The frame of a 38.4 kg benchtop spectrophotometer (600 a year) lies in a plastic tray, over feet with M4 screws at x ±235, y -150 and 238, clears the tray's rim, which is 42 mm high from y = 264 rearwards, and closes the case's rear at y = 282 up to the cover's roof at z = 253; x and y run right and rearwards from the case's centre, z up from the tray's floor. It carries an optical bench on M5 posts at (-215, -185), (212, -165) and (20, 235), the last taking up to half the instrument's weight, and two power supplies on M4 studs at (246, 12), (246, 218), (203, 114.5) and (203, 229.5). The rear takes a C14 inlet at x = 222, z = 184, a USB socket at x = -205, z = 72, and M4 cover screws at x ±261, z = 79 and 219, admits 25 m3/h of cooling air, and earths the mains. The lamp house is earthed to an M4 stud in the floor at (240, -6).

One folded sheet can be floor, rear wall and earth conductor together, and at 600 a year laser cutting and folding need no tools of their own. I use 2 mm DC01, zinc plated, since zinc conducts where the earth studs seat and paint wouldn't.

The two front posts stand within 41 mm of a foot, so their load goes almost straight down. The rear post stands between two feet 470 mm apart. There the sheet steps up 42 mm to clear the tray's rim, and that step acts as a beam: 190 N x 470 / 4 = 22 N m, over 2 x 42² / 6 = 588 mm3, gives 38 MPa. Flanges 30 mm high stiffen the sides and front.

Two groups of eighteen 4 x 28 mm slots in the rear wall open about 39 cm2, so 25 m3/h enters at no more than 1.8 m/s. Cut edges are broken 0.3 mm for the hands that meet them.

CAD program (FreeCAD, mm):

```python
"""Chassis. Here z starts at the table under the feet; the tray's floor, the brief's datum, lies at z = 21 (PAN)."""

import math

import FreeCAD as App
import Part
from FreeCAD import Vector

HALF_D = 283
TOP = 275
HEM = 60
THIN, THICK, WALL = 1.2, 2, 3
CEILING = TOP - THIN
EDGE_BREAK = 0.3
REAR_SCREWS = [(x, HALF_D, z) for x in (-261, 261) for z in (100, 240)]
PLINTH_LOW = 18
PAN, BRIM = PLINTH_LOW + WALL, HEM + WALL
DECK, BACK = PAN + THICK, HALF_D - THIN
FEET = [(x, y) for x in (-235, 235) for y in (-150, 238)]
POSTS, POST_H = [(-215, -185), (212, -165), (20, 235)], 45
INLET = (222, BACK, 205)
EARTH = (255, BACK, 175)
BOND = (240, -6, PAN)
INLET_SCREWS = [(INLET[0] + x, BACK + 3, INLET[2]) for x in (-20, 20)]
LAMP_SUPPLY, LAMP_SUPPLY_SIZE = (246, 115, DECK), (44, 190, 130)
LOW_SUPPLY, LOW_SUPPLY_SIZE = (203, 172, DECK), (30, 99, 97)
SUPPLY_STUDS = [(x, y + s * (size[1] / 2 + 8)) for (x, y, _), size in ((LAMP_SUPPLY, LAMP_SUPPLY_SIZE), (LOW_SUPPLY, LOW_SUPPLY_SIZE)) for s in (-1, 1)]
BENCH_T = 8
BENCH_LOW = DECK + POST_H
BENCH = BENCH_LOW + BENCH_T
BOARD_AT = (-225, 198, BENCH + 10)
BOARD_T = 1.6
USB_X = 20
X, Y, Z = Vector(1, 0, 0), Vector(0, 1, 0), Vector(0, 0, 1)


def block(xs, ys, zs):
    return Part.makeBox(*(abs(b - a) for a, b in (xs, ys, zs)), Vector(min(xs), min(ys), min(zs)))


def holes(points, way, d, depth):
    return [Part.makeCylinder(d / 2, depth, Vector(*p), way) for p in points]


def level(points, z):
    return [(x, y, z) for x, y, *_ in points]


def outline(points):
    """A polygon; a third number rounds that corner, which must be square."""
    corners = [Vector(p[0], p[1], 0) for p in points]
    edges = []
    first = last = None
    for i, p in enumerate(corners):
        start = end = p
        if len(points[i]) == 3:
            radius = points[i][2]
            a = (corners[i - 1] - p).normalize() * radius
            b = (corners[(i + 1) % len(corners)] - p).normalize() * radius
            start, end = p + a, p + b
        if last is None:
            first = start
        else:
            edges.append(Part.makeLine(last, start))
        if len(points[i]) == 3:
            edges.append(Part.Arc(start, p + (a + b) * (1 - math.sqrt(0.5)), end).toShape())
        last = end
    edges.append(Part.makeLine(last, first))
    return Part.Face(Part.Wire(edges))


def prism(axis, face, span):
    """A profile in the other two axes, extruded over a span of x or y."""
    turn, way = {"x": (App.Rotation(Vector(1, 1, 1), 120), X), "y": (App.Rotation(X, 90), Y)}[axis]
    face.Placement = App.Placement(way * min(span), turn)
    return face.extrude(way * abs(span[1] - span[0]))


def strip(axis, points, t, span):
    """Folded sheet: the points follow one face, and the thickness lies to their left."""
    points = [Vector(u, v, 0) for u, v in points]
    left = [Z.cross(b - a).normalize() for a, b in zip(points, points[1:])]
    near, far = [], []
    for p, m, n in zip(points, left[:1] + left, left + left[-1:]):
        q, bend = p + (m + n) * (t / (1 + m.dot(n))), m.cross(n).z
        near.append((p.x, p.y, t + t * (bend > 0))[:3 if abs(bend) > 0.01 else 2])
        far.append((q.x, q.y, t + t * (bend < 0))[:3 if abs(bend) > 0.01 else 2])
    return prism(axis, outline(near + far[::-1]), span)


def tab(sheet, axis, points, t, span):
    """A flange of one bend, with a relief at each side."""
    (u, v), deep = points[1], 3.5 * t
    relief = prism(axis, outline([(u - deep, v - deep), (u + deep, v - deep), (u + deep, v + deep), (u - deep, v + deep)]), (span[0] - t, span[1] + t))
    return sheet.cut(relief).fuse(strip(axis, points, t, span))


def slots(centre, pitch, count, size, span):
    """A grid of upright slots through the rear wall."""
    r, half = size[0] / 2, (size[1] - size[0]) / 2
    tools = []
    for i in range(count[0]):
        for j in range(count[1]):
            x = centre[0] + (i - (count[0] - 1) / 2) * pitch[0]
            z = centre[1] + (j - (count[1] - 1) / 2) * pitch[1]
            y, low, high = min(span), z - half, z + half
            a, b = Vector(x - r, y, low), Vector(x + r, y, low)
            c, d = Vector(x + r, y, high), Vector(x - r, y, high)
            wire = Part.Wire([
                Part.Arc(a, Vector(x, y, low - r), b).toShape(),
                Part.makeLine(b, c),
                Part.Arc(c, Vector(x, y, high + r), d).toShape(),
                Part.makeLine(d, a),
            ])
            tools.append(Part.Face(wire).extrude(Y * abs(span[1] - span[0])))
    return tools


def break_edges(sheet, t):
    """Chamfers the cut edges on both sides of a sheet; no hand meets those of screw holes and bend reliefs."""
    cut_faces = [f for f in sheet.Faces if 2 * f.Area <= t * sum(e.Length for e in f.Edges)]
    rims = [e for f in cut_faces for e in f.Edges if e.Length > 5 and not e.isClosed()]
    return sheet.makeChamfer(EDGE_BREAK, rims)


brushed = True

side, front, riser = 275, -228, 258
sheet = strip("x", [(front + 2 * THICK, PAN), (riser, PAN), (riser, BRIM), (BACK, BRIM), (BACK, CEILING)], THICK, (-side + 3 * THICK, side - 3 * THICK))
sheet = tab(sheet, "x", [(front, PAN + 30), (front, PAN), (front + 20, PAN)], THICK, (-200, 200))
sheet = sheet.fuse(strip("y", [(-side, PAN + 30), (-side, PAN), (side, PAN), (side, PAN + 30)], THICK, (-180, 245)))
sheet = sheet.removeSplitter()

cuts = []
for places, d in ((FEET, 5.4), (SUPPLY_STUDS + [BOND], 4), (POSTS, 5)):
    cuts += holes(level(places, PAN), Z, d, THICK)
for places, d in ((REAR_SCREWS, 5.4), ([EARTH], 4), (INLET_SCREWS, 4.2)):
    cuts += holes([(x, BACK, z) for x, _, z in places], -Y, d, THICK)
wall, usb = (BACK - THICK, BACK), (BOARD_AT[0] + USB_X, BOARD_AT[2] + BOARD_T + 5.5)
for (x, z), w, h in ((INLET[::2], 27.5, 31.5), (usb, 15, 14)):
    cuts.append(block((x - w / 2, x + w / 2), wall, (z - h / 2, z + h / 2)))
for x in (-195, 205):
    cuts += slots((x, 140), (9, 34), (9, 2), (4, 28), wall)
sheet = sheet.cut(cuts)
if brushed:
    sheet = break_edges(sheet, THICK)

result = sheet
Part.show(result)
```
